This cover closes the crank end of an accelerator drive and carries its output bearing. Depths are from its crank-side face, angles from the rearward direction, turning upward. A 55 × 68 × 8 mm shaft seal starts at the face; a 50 × 66 × 8 mm crossed-roller bearing lies from 10 to 18 mm, held by a ring with six M3 screws on a 72 mm circle. A gear carrier of 90 mm bore must run true to the bearing; its foot sits at 14 mm, with six M4 screws evenly spaced on radius 51.5 mm, the first at 43°. The housing, radius 70 mm in front and square 75 mm behind, takes six M5 screws: 68 mm behind the axis and 51 mm above and below it, 33 mm behind and 63 mm above and below, and 56 mm in front and 32 mm above and below. Two stop screws, with 5 mm shoulders and M4 threads, stand at radius 52 mm, 146.2°, and 72 mm, 51.7°; a stalled motor drives the crank, which turns 2 mm ahead of the face, onto them with 62 N m. The pedal rod's 200 N acts 28 mm ahead of the face. Forty a year.

Bearing and gear must share an axis, so the bearing's 66 mm seat and a raised register for the carrier's 90 mm bore are turned in one chucking. The register has 0.01 mm of clearance and stands 3.7 mm above the plate.

The bearing projects 0.3 mm from its seat. Its clamping ring therefore presses on the bearing and not on the cover, which matters because the rod's 200 N, 42 mm ahead of the rollers, tilts it with 8.4 N m.

The plate is 14 mm thick. That gives each stop screw a counterbore 8 mm deep for its shoulder, which takes the knock, and 6 mm of thread behind it. Between the ribs and outside the bearing's core, pockets go down to a 6 mm floor to save mass.

It is milled from 6061 plate in two set-ups, then turned, and anodised with the seats masked.

The part in CadQuery (millimetres):

```python
"""Accelerator gear cover."""

import math
import cadquery as cq

PITCH = {3: 0.5, 4: 0.7}
TAP_DRILL = {3: 2.5, 4: 3.3}
CLEARANCE = {5: 5.5}
TAP_RUNOUT = 2  # pitches of drilled hole under a blind thread
DRILL_POINT = 140
LEAD_IN = 0.5
SNUG = 0.01  # comes off the pilots that centre a strain wave set
NIP = 0.3  # a clamping ring stands this far off its face, so that it bears on the bearing
DRUM_R, DRUM_BACK = 70, 75
RIM_CHAMFER = 5
CORNER_SCREW = (68, 51)
COVER_BORE_D = 9.5
COVER_BORE_DEPTH = 4
WALL, RIB = 3, 10
COVER_POCKET_R = 4.4
SEAL_W, ROLLER_Z, ROLLER_W, ROLLER_SECTION = 8, 10, 8, 8
RING_SCREWS = 6
RING_THREAD = 6.5
RING_Z = ROLLER_Z + ROLLER_W
RING_FACE = RING_Z - NIP
CARRIER_THREAD = 9.5


def polar(radius, angle):
    return radius * math.cos(math.radians(angle)), radius * math.sin(math.radians(angle))


def ring_of(radius, count, start=0):
    return [polar(radius, start + k * 360 / count) for k in range(count)]


def both_sides(x, y):
    return [(x, y), (x, -y)]


TOP_SCREWS = both_sides(33, 63)  # of the accelerator's covers
cover_t, seal_d, roller_d, chamber_d = 14, 68, 50, 90
cover_screws = both_sides(-56, 32) + TOP_SCREWS + both_sides(*CORNER_SCREW)
stops, stop_d, stop_in = [polar(52, 146.2), polar(72, 51.7)], 5, 8
cover_floor, cover_core, cover_blocks = 6, 56, both_sides(28, 45)
carrier_screws = ring_of(51.5, 6, 43)
roller_od, shoulder_d = roller_d + 2 * ROLLER_SECTION, roller_d + 11
ring_screws = ring_of(roller_od / 2 + 3, RING_SCREWS)
register = chamber_d - SNUG


def turned(*lengths):
    """A turned body through (diameter, z) points."""
    points = [(0, lengths[0][1]), *((d / 2, z) for d, z in lengths), (0, lengths[-1][1])]
    return cq.Workplane("XZ").polyline(points).close().revolve(360, (0, 0, 0), (0, 1, 0))


def tapped_holes(points, z, size, depth):
    """Cutters for blind threads, down from a face at z."""
    drill, floor = TAP_DRILL[size], depth + TAP_RUNOUT * PITCH[size]
    tip = floor + drill / 2 / math.tan(math.radians(DRILL_POINT / 2))
    cutter = (
        cq.Workplane("XZ")
        .polyline([(0, 0), (size / 2, 0), (size / 2, -depth), (drill / 2, -depth), (drill / 2, -floor), (0, -tip)])
        .close()
        .revolve(360, (0, 0, 0), (0, 1, 0))
        .val()
    )
    return (
        cq.Workplane("XY", origin=(0, 0, z))
        .pushPoints(points)
        .eachpoint(lambda place: cutter.moved(place), useLocalCoordinates=True)
    )


def round_holes(points, diameter, start, end):
    return cq.Workplane("XY", origin=(0, 0, start)).pushPoints(points).circle(diameter / 2).extrude(end - start)


def drum(height, inset=0, z=0):
    """Round in front, square behind."""
    r, back = DRUM_R - inset, DRUM_BACK - inset
    return (
        cq.Workplane("XY", origin=(0, 0, z))
        .moveTo(0, -r)
        .lineTo(back, -r)
        .lineTo(back, r)
        .lineTo(0, r)
        .threePointArc((-r, 0), (0, -r))
        .close()
        .extrude(height)
    )


# The room inside the wall, less solid rear corners. A core with ribs parts it into pockets.
room_h = cover_t - cover_floor
floor_plane = cq.Workplane("XY", origin=(0, 0, cover_floor))
blocks = (
    floor_plane
    .pushPoints([(x + DRUM_R / 2, y + math.copysign(DRUM_R / 2, y)) for x, y in cover_blocks])
    .rect(DRUM_R, DRUM_R)
    .extrude(room_h)
)
core = floor_plane.circle(cover_core).extrude(room_h)
ribs = floor_plane.polarArray(DRUM_R, 150, 60, 2, fill=False).rect(DRUM_R, RIB).extrude(room_h)
room = (
    drum(room_h, WALL, cover_floor)
    .cut(blocks)
    .cut(core)
    .cut(ribs)
    .edges("|Z")
    .filter(lambda e: min(abs(e.Center().x), abs(e.Center().y)) > 0.01)  # only where the outline turns a corner
    .fillet(COVER_POCKET_R)
)

boss = turned((register, cover_t), (register, RING_FACE - LEAD_IN), (register - 2 * LEAD_IN, RING_FACE))
bore = turned(
    (seal_d + 2 * LEAD_IN, 0), (seal_d, LEAD_IN), (seal_d, SEAL_W), (shoulder_d, SEAL_W), (shoulder_d, ROLLER_Z),
    (roller_od, ROLLER_Z), (roller_od, RING_FACE - LEAD_IN), (roller_od + 2 * LEAD_IN, RING_FACE),
)

cover = (
    drum(cover_t)
    .faces("<Z")
    .edges("not >X")
    .chamfer(RIM_CHAMFER)
    .union(boss)
    .cut(bore)
    .cut(room)
    .cut(round_holes(cover_screws, COVER_BORE_D, 0, COVER_BORE_DEPTH))
    .cut(round_holes(cover_screws, CLEARANCE[5], 0, cover_t))
    .cut(tapped_holes(ring_screws, RING_FACE, 3, RING_THREAD))
    .cut(round_holes(stops, stop_d, 0, stop_in))
    .cut(round_holes(stops, 4, stop_in, cover_t))
    .cut(tapped_holes(carrier_screws, cover_t, 4, CARRIER_THREAD))
)

result = cover
```
